Purpose: carry dusty air from a floor robot's floating brush deck to a fixed frame, without holding the deck back.

- Both neighbours are plates 2 mm thick with an opening of 62 x 17 mm, corners 3 mm. Their facing sides are 16.6 mm apart, and the openings line up at rest.
- The deck's end moves 6.4 mm up and 2.6 mm down, tilts up to 5 degrees, and moves about 1.5 mm away at the top.
- The deck only rests on the floor by its own weight, so the joint must be soft.
- The air inside is up to 3.3 kPa below the room's and carries grit and hair.
- Guides beside the frame leave 79 mm of width.
- Fitted by hand; 50,000 a year.

The joint has to shear by 6.4 mm over a length of only 16.6, which a plain sleeve would resist. Three folds, each 4.5 mm deep, give the wall enough length to bend instead of stretch. Their flanks are 0.6 mm thick. The material is silicone of about 30 Shore A, pressed between two jaws and stripped off its core.

The crests measure 72.2 x 27.2 mm and clear the guides. By themselves the long sides don't hold their shape at 3.3 kPa: as a beam 56 mm long, built in at the corners, with a second moment of 60 mm^4 and E = 1.1 MPa, each carries 0.055 N/mm and would sag by 0.055 x 56^4 / (384 x 1.1 x 60) = 21 mm, while 7.6 mm already shuts the bore. So each of the three crests has a closed hoop of 1 mm stainless spring wire on its inside, 68.8 x 23.8 mm over the wire, with corners of 6.4 mm. It lies between the fold's flanks, which keep it in place. The hoops are bought pieces, so the program draws the silicone alone. A hoop takes a third of the load, and even as a beam 67.8 mm long with free ends its long side bends by only 5 x 0.0183 x 67.8^4 / (384 x 190,000 x 0.049) = 0.54 mm. The hoops are slipped in through the bore, which stretches, before the ends are fitted. The bellows with its hoops is still to be tested at 3.3 kPa, and for softness over the deck's whole movement, as the hoops keep the crests from giving.

Each end works like a grommet. A neck fills the plate's opening, with a collar 0.8 mm thick on either side that stands out 1.1 mm. The assembler buttons it in by hand, with silicone adhesive round both necks. Without the adhesive it wouldn't hold: by the same sum, a neck with its two collars, 3.6 mm wide and with a second moment of only 1.5 mm^4, needs about 0.02 kPa to draw its long sides inward by the 1.1 mm that the collars overlap the plates. Glued to the plate's 2 mm edge, the neck loads the adhesive with only about 0.01 MPa. The adhesive is a neutral-curing one, and gets a day to cure before the robot is run. The neck's wall is 0.9 mm, so a bore of 60.2 x 15.2 mm is left for the air.

CAD program (FreeCAD, mm):

```python
"""Bellows."""

import FreeCAD as App
import Part
from FreeCAD import Vector

WALL = 2
THROAT_W = 62
THROAT_H = 17
BELLOWS_L = 16.6
FOLDS = 3
FOLD_DEPTH = 4.5


def throat(grow=0, z=0):
    w, h, r = THROAT_W / 2 + grow, THROAT_H / 2 + grow, 3 + grow
    x, y = w - r, h - r
    corners = [(x, y, 0), (-x, y, 90), (-x, -y, 180), (x, -y, 270)]
    arcs = [Part.makeCircle(r, Vector(cx, cy, z), Vector(0, 0, 1), a, a + 90) for cx, cy, a in corners]
    edges = []
    for k, arc in enumerate(arcs):
        following = arcs[(k + 1) % 4]
        edges += [arc, Part.makeLine(arc.Vertexes[-1].Point, following.Vertexes[0].Point)]
    return Part.Wire(edges)


def pad(grow, z0, z1):
    return Part.Face(throat(grow, z0)).extrude(Vector(0, 0, z1 - z0))


COLLAR, COLLAR_LIP, BELLOWS_ENDS = 0.8, 1.1, (-WALL, BELLOWS_L + WALL)  # along the bellows, from the deck's rear face


def bellows_folds(inset):
    """Three deep folds, 0.6 thick, which shear as the deck floats."""
    pitch = (BELLOWS_L - 2 * COLLAR) / FOLDS
    fold = [(0.05, 0.6), (0.45, 0.6 + FOLD_DEPTH), (0.55, 0.6 + FOLD_DEPTH), (0.95, 0.6)]
    levels = [(0, 0.6), *[(COLLAR + (k + f) * pitch, g) for k in range(FOLDS) for f, g in fold], (BELLOWS_L, 0.6)]
    return Part.makeLoft([throat(g - inset, z) for z, g in levels], True, True)


def bellows_bore(body):
    body = body.cut(bellows_folds(1.5)).removeSplitter()
    return body.cut(pad(-0.9, BELLOWS_ENDS[0] - COLLAR, BELLOWS_ENDS[1] + COLLAR))


z0, z1 = BELLOWS_ENDS
# soft silicone, 30 Shore A; its collars button into the deck and the throat frame as grommets do, and its necks are glued there
bellows = bellows_folds(0)  # each crest takes a hoop of 1 mm spring wire on its inside, a piece of its own
bellows = bellows.fuse(pad(0, z0, z1)).removeSplitter()
for z in (z0 - COLLAR, 0, BELLOWS_L - COLLAR, z1):
    bellows = bellows.fuse(pad(COLLAR_LIP, z, z + COLLAR)).removeSplitter()
bellows = bellows_bore(bellows)

result = bellows.removeSplitter()
Part.show(result)
```
